Design the reinforcement for the inside of a track beam's wall where a rocking bogie hangs. The wall is 6 mm thick, and each base has four such places, so we need 800 a year.

Measure from the pivot axis. A 25 mm pin passes through. Below it the wall ends in a lobe of 62 mm radius, centred 4 mm under the axis. On each side an arch rises from 76 out, 13 up, through 125 out, 51 up, to 190 out, 70 up, and comes down past 229 out, 32 up; one arch of the inner wall is lower. Cross plates stand 263 mm away at both sides, and a hole in one wall starts 115 mm above. Two nearer cross plates, 8 mm thick and centred 172.5 mm out, are notched to let the reinforcement pass: 8 mm deep from the wall, and up to 106 mm above the axis. The bogie's sleeve ends 11 mm from the wall; a picked washer, 2 to 4 thick and 66 across, takes part of that.

Each wall carries 11 kN upward from the pin and shares 10 kN sideways. It is wet and muddy.

Side load bends the thin wall between the pin and the arches, so the reinforcement has to follow both arches and not just ring the hole. I make it one symmetrical plate, 510 mm wide, which fits every wall without a left and a right.

It is 8 mm S355, leaving 3 mm for the middle washer size. Pin pressure is then 11,000 / (14 × 25) = 31 MPa over wall and plate together.

The lower edge stops 11 mm above the lobe's foot, a land for the fillet weld, and the top ends 102 mm above the axis, 13 short of the wall's hole. The land narrows to 5 mm beside the lobe and 4 mm at the arches, so the fillet there gets a leg of only 3 mm, lest it melt the wall's edge. The middle would be held only at its distant rim, so a 110 × 36 slot above the pin gives another 260 mm of weld. The outline is laser-cut. The 25 mm bore is finished in line with the wall after welding, since heat would pull two separate holes apart.

The part in FreeCAD (millimetres):

```python
"""Pivot doubler. It is drawn flat, with y upward; the pivot's axis is at x = 0, y = 200."""

import math

import FreeCAD as App
import Part
from FreeCAD import Vector

PIVOT_Z = 200
LIGHT_T = 8
DOUBLER_TOP, PLUG_SLOT_Z, PLUG_SLOT_L, PLUG_SLOT_H = 302, 266, 110, 36
DOUBLER_PLAN = [(43, 145), (66, 216), (122, 258), (195, 279), (238, 234), (255, 234), (255, 275), (225, DOUBLER_TOP)]
PIN_D = 25


def outline(points, radii=None):
    """A closed outline; radii: {index of a corner: its radius}."""
    radii = radii or {}
    corners = [Vector(x, y, 0) for x, y in points]
    arcs = {}
    starts, ends = list(corners), list(corners)
    for index, radius in radii.items():
        corner = corners[index]
        back = (corners[index - 1] - corner).normalize()
        ahead = (corners[(index + 1) % len(corners)] - corner).normalize()
        half = back.getAngle(ahead) / 2
        inward = (back + ahead).normalize()
        setback = radius / math.tan(half)
        starts[index] = corner + back * setback
        ends[index] = corner + ahead * setback
        middle = corner + inward * (radius / math.sin(half) - radius)
        arcs[index] = Part.Arc(starts[index], middle, ends[index]).toShape()

    edges = []
    for index in range(len(corners)):
        if index in arcs:
            edges.append(arcs[index])
        edges.append(Part.LineSegment(ends[index], starts[(index + 1) % len(corners)]).toShape())
    return Part.Face(Part.Wire(edges))


def slot(length, height, centre):
    """A slot along x, by its overall length."""
    r = height / 2
    x = length / 2 - r
    edges = [
        Part.LineSegment(centre + Vector(-x, -r, 0), centre + Vector(x, -r, 0)),
        Part.Arc(centre + Vector(x, -r, 0), centre + Vector(x + r, 0, 0), centre + Vector(x, r, 0)),
        Part.LineSegment(centre + Vector(x, r, 0), centre + Vector(-x, r, 0)),
        Part.Arc(centre + Vector(-x, r, 0), centre + Vector(-x - r, 0, 0), centre + Vector(-x, -r, 0)),
    ]
    return Part.Face(Part.Wire([edge.toShape() for edge in edges]))


def doubler_outline(pivot=PIN_D):
    """It backs the pivot's lobe and both arches, and stands back from their edge by a land for the weld; a slot weld holds its middle."""
    corners = DOUBLER_PLAN + [(-x, z) for x, z in reversed(DOUBLER_PLAN)]
    plate = outline(corners, {n: radius for k, radius in enumerate((45, 40, 80, 20)) for n in (k, len(corners) - 1 - k)})
    hole = Part.Face(Part.Wire(Part.makeCircle(pivot / 2, Vector(0, PIVOT_Z, 0))))
    plug_slot = slot(PLUG_SLOT_L, PLUG_SLOT_H, Vector(0, PLUG_SLOT_Z, 0))
    return plate.cut(hole).cut(plug_slot).Faces[0]


result = doubler_outline().translated(Vector(0, 0, -LIGHT_T / 2)).extrude(Vector(0, 0, LIGHT_T))
Part.show(result)
```
